- Link between the elbow and first wrist joint of a robot arm; 600 a year.
- Datum: centre of the elbow joint's flange face. The elbow axis is square to that face.
- Elbow flange: 118 mm diameter, spigot 88 × 3 mm, ten M5 bolts on 100 mm reaching 8 mm into this part, one 3 mm pin on the same circle. Looking at this part's face, the bolts start 18° counter-clockwise from the link's direction, and the pin stands at 37.5°.
- The wrist housing's face is square to the link, 321 mm along it and 68 mm behind the datum face. It has a register of 55 mm, 4 mm deep.
- Ten M3 hexagon bolts with 6 mm washers already stand in that face on 64 mm, seated 8 mm above it, with a 2 mm pin. They are tightened by spanner from outside. Looking from the elbow along the link, they start 18° counter-clockwise from the datum face's side, and the pin stands at 37.5°.
- The wrist housing is 78 mm in diameter at that face. A 0.8 mm plastic ring and over it a 1.2 mm rubber band, both 8.8 mm wide and starting 6 mm from the face, close the joint over the bolt heads, flush with the housing.
- A 3.8 mm wire bundle with plugs passes from joint to joint.
- Peak torque is 204 N m at the elbow and 36 N m at the wrist. Indoors, splash and dust.

The two faces lie at right angles and wires must pass between them, so the link is a bent, hollow body. At 600 a year I gravity die cast it in A356 round a bent sand core and mill both ends.

The elbow starts at 118 mm to match its flange and narrows smoothly to a 66 mm tube with a 4.5 mm wall. Even in the weakest section, the 54 mm neck at the wrist end, the elbow's full 204 N m would give only 204,000 / 8,600 = 24 MPa.

The elbow face has an 88 mm register, ten M5 threads and a pin hole. The wrist end is an 8 mm flange with ten keyholes. Their 7 mm eyes pass the washers, and a 9° twist brings the 3.4 mm slots under them. Behind the flange a groove, 5 mm wide and 54 mm in diameter at its floor, lets the spanner reach the bolt heads.

The model, in FreeCAD:

```python
"""Forearm."""

import math

import FreeCAD as App
import Part
from FreeCAD import Vector

FOREARM = 368.5
RING_TOP = 6
FLANGE_TOP = 8
MOUTH = 13
BARREL_FOOT = 15
SPIGOT_LENGTH, REGISTER_DEPTH, PORT_BOLTS, TWIST, PIN_ANGLE, PIN_DEPTH, PIN_LENGTH, PIN_PLAY = 3, 4, 10, 9, 37.5, 5, 8, 0.2
BAND_WALL = 1.2
GLIDE_WALL = 0.8
FIT = 0.03
LEAD_IN = 0.5


class Large:
    """Sizes of the elbow joint: size 25 strain wave gear, motor 85 x 27."""
    spigot, bolt, bolt_length, bolt_circle, pin, port_ring = 88, 5, 16, 100, 3, 13


class Small:
    """Sizes of the first wrist joint: size 14 strain wave gear, motor 54 x 27."""
    end, port = 78, 47.5
    spigot, bolt, bolt_circle, keyhole, pin, neck = 55, 3, 64, 7, 2, 54
    flare = 32


CAST_WALL = 4.5
FOREARM_D, ELBOW_DEPTH = 66, 68
FOREARM_LENGTH = FOREARM - Small.port
ELBOW_ROWS = [(-59, 68, 59, 68), (-59, 45, 59, 63), (-55, 20, 60, 58), (-43, -5, 62, 53.5), (-21, -25, 66, 49.5), (9, -37, 72, 46),
              (42, -40, 82, 42), (76, -38, 97, 37.5), (110, -34.5, 119, 34.5), (144, -33, 147, 33), (178, -33, 178, 33)]
PITCH = {2.5: 0.45, 3: 0.5, 4: 0.7, 5: 0.8, 6: 1, 8: 1.25, 12: 1.75}
CLEAR = {2.5: 2.7, 3: 3.4, 4: 4.5, 5: 5.5, 6: 6.6, 8: 9}
CORE = {2.5: 2.05, 3: 2.5, 4: 3.3, 5: 4.2, 6: 5, 8: 6.8, 12: 10.2}


def polar(d, angle):
    return Vector(d / 2 * math.cos(math.radians(angle)), d / 2 * math.sin(math.radians(angle)), 0)


def circle(d, count, start=0):
    return [polar(d, start + 360 * k / count) for k in range(count)]


def chamfered(points):
    """A closed outline of (r, z); a third number chamfers that corner."""
    out = []
    for before, corner, after in zip(points[-1:] + points, points, points[1:] + points[:1]):
        if len(corner) == 2:
            out.append(corner)
            continue
        for other in (before, after):
            share = corner[2] / math.dist(corner[:2], other[:2])
            out.append(tuple(c + (o - c) * share for c, o in zip(corner[:2], other)))
    return out


def turned(wire):
    """A half section in the XZ plane, revolved about Z."""
    return Part.Face(wire).revolve(Vector(0, 0, 0), Vector(0, 0, 1), 360)


def half_section(points):
    corners = [Vector(r, 0, z) for r, z in chamfered(points)]
    return Part.makePolygon(corners + corners[:1])


def rods(d, z0, z1, spots=(Vector(0, 0, 0),)):
    return [Part.makeCylinder(d / 2, abs(z1 - z0), Vector(p.x, p.y, min(z0, z1))) for p in spots]


def tapped(d, z0, z1, spots):
    """Blind threads from z0 to z1, drilled two pitches deeper."""
    return rods(d, z0, z1, spots) + rods(CORE[d], z0, z1 + math.copysign(2 * PITCH[d], z1 - z0), spots)


def seam_seat(s):
    return s.end / 2 - BAND_WALL - GLIDE_WALL


def port_thread(s):
    return s.bolt_length - FLANGE_TOP + 2 * PITCH[s.bolt]


def bolt_spots(s):
    return circle(s.bolt_circle, PORT_BOLTS, 180 / PORT_BOLTS)


def pin_spots(s):
    return [polar(s.bolt_circle, PIN_ANGLE)]


def port_cuts(s):
    """The face that a keyholed flange is bolted to: H7 register, ten threads and the locating pin's hole."""
    cuts = rods(s.spigot, 0, -REGISTER_DEPTH)
    cuts.append(Part.makeCone(s.spigot / 2, s.spigot / 2 + LEAD_IN, LEAD_IN, Vector(0, 0, -LEAD_IN)))
    cuts += tapped(s.bolt, 0, -port_thread(s), bolt_spots(s))
    cuts += rods(s.pin, 0, -PIN_DEPTH - 1, pin_spots(s))
    return cuts


def arc_slot(s, width, angle, depth):
    start, middle, end = angle, angle + TWIST / 2, angle + TWIST
    outer = [polar(s.bolt_circle + width, a) for a in (start, middle, end)]
    inner = [polar(s.bolt_circle - width, a) for a in (start, middle, end)]
    start_cap = polar(s.bolt_circle, start) + polar(width, start - 90)
    end_cap = polar(s.bolt_circle, end) + polar(width, end + 90)
    arcs = [Part.Arc(outer[0], outer[1], outer[2]),
            Part.Arc(outer[2], end_cap, inner[2]),
            Part.Arc(inner[2], inner[1], inner[0]),
            Part.Arc(inner[0], start_cap, outer[0])]
    return Part.Face(Part.Wire([arc.toShape() for arc in arcs])).extrude(Vector(0, 0, depth))


def keyhole_cuts(s):
    """The flange passes over the bolts' heads and is twisted home against the locating pin."""
    angles = [(k + 0.5) * 360 / PORT_BOLTS for k in range(PORT_BOLTS)]
    cuts = [arc_slot(s, CLEAR[s.bolt], angle, FLANGE_TOP) for angle in angles]
    cuts += rods(s.keyhole, 0, FLANGE_TOP, [polar(s.bolt_circle, angle + TWIST) for angle in angles])
    cuts.append(arc_slot(s, s.pin + PIN_PLAY, PIN_ANGLE, PIN_LENGTH - PIN_DEPTH + 0.5))
    return cuts


def flange_rim(s):
    """Spigot, bright ring and band seat of a keyholed flange."""
    spigot = (s.spigot - FIT) / 2
    return [(spigot, -SPIGOT_LENGTH, LEAD_IN), (spigot, 0), (s.end / 2, 0, 0.3), (s.end / 2, RING_TOP), (seam_seat(s), RING_TOP), (seam_seat(s), FLANGE_TOP)]


def link_end(s):
    """A link's keyholed flange, with the groove for bolt heads and spanner behind it."""
    return flange_rim(s) + [(s.neck / 2, FLANGE_TOP), (s.neck / 2, MOUTH), (seam_seat(s), MOUTH), (seam_seat(s), BARREL_FOOT)]


def flare(s, waist, length):
    """Half section of a link from its flange, through the collar, into the tube."""
    collar = Vector(s.end / 2, 0, BARREL_FOOT + 2)
    neck = Vector(waist / 2, 0, s.flare)
    lines = Part.makePolygon([neck, Vector(waist / 2, 0, length), Vector(0, 0, length), Vector(0, 0, BARREL_FOOT),
                              Vector(s.end / 2, 0, BARREL_FOOT), collar])
    curve = Part.BezierCurve()
    curve.setPoles([collar, Vector(s.end / 2, 0, (BARREL_FOOT + s.flare) / 2), Vector(waist / 2, 0, BARREL_FOOT + 10), neck])
    return Part.Wire(lines.Edges + [curve.toShape()])


FOREARM_END = App.Placement(Vector(FOREARM_LENGTH, 0, -ELBOW_DEPTH), App.Rotation(Vector(0, 1, 0), -90))
FOREARM_THROAT = Small.neck - 2 * CAST_WALL - 1


def at_end(shape):
    return shape.transformed(FOREARM_END.toMatrix())


def elbow(inset):
    sections = []
    for x0, z0, x1, z1 in ELBOW_ROWS:
        outer, inner = Vector(x0, 0, z0 - ELBOW_DEPTH), Vector(x1, 0, z1 - ELBOW_DEPTH)
        across = inner - outer
        ring = Part.makeCircle(across.Length / 2 - inset)
        turn = App.Rotation(across * -1, Vector(0, 1, 0), Vector(0, 1, 0).cross(across), "XYZ")
        ring.Placement = App.Placement((outer + inner) * 0.5, turn)
        sections.append(Part.Wire([ring]))
    return Part.makeLoft(sections, True, False, False, 8)


FOREARM_TUBE = FOREARM_LENGTH - ELBOW_ROWS[-1][0]


def forearm_room(past):
    r = FOREARM_D / 2 - CAST_WALL
    above = Part.makeBox(200, 200, 100, Vector(-100, -100, -Large.port_ring - 1.5))
    bend = elbow(CAST_WALL).cut(above)
    mouth = rods(Large.spigot - 5, -Large.port_ring - 3, past)[0]
    tube = turned(half_section([(0, -past), (FOREARM_THROAT / 2, -past), (FOREARM_THROAT / 2, BARREL_FOOT + 3), (r, BARREL_FOOT + 10), (r, FOREARM_TUBE),
                                (0, FOREARM_TUBE)]))
    return bend.fuse(mouth).fuse(at_end(tube)).removeSplitter()


bend, room = elbow(0), forearm_room(SPIGOT_LENGTH)
tube = turned(flare(Small, FOREARM_D, FOREARM_TUBE))
flange = turned(half_section([(0, -SPIGOT_LENGTH), *link_end(Small), (0, BARREL_FOOT)]))
piece = bend.fuse(at_end(tube)).fuse(at_end(flange)).removeSplitter()
piece = piece.cut(room)
piece = piece.cut(port_cuts(Large))
piece = piece.cut([at_end(cut) for cut in keyhole_cuts(Small)])

result = piece.removeSplitter()
Part.show(result)
```
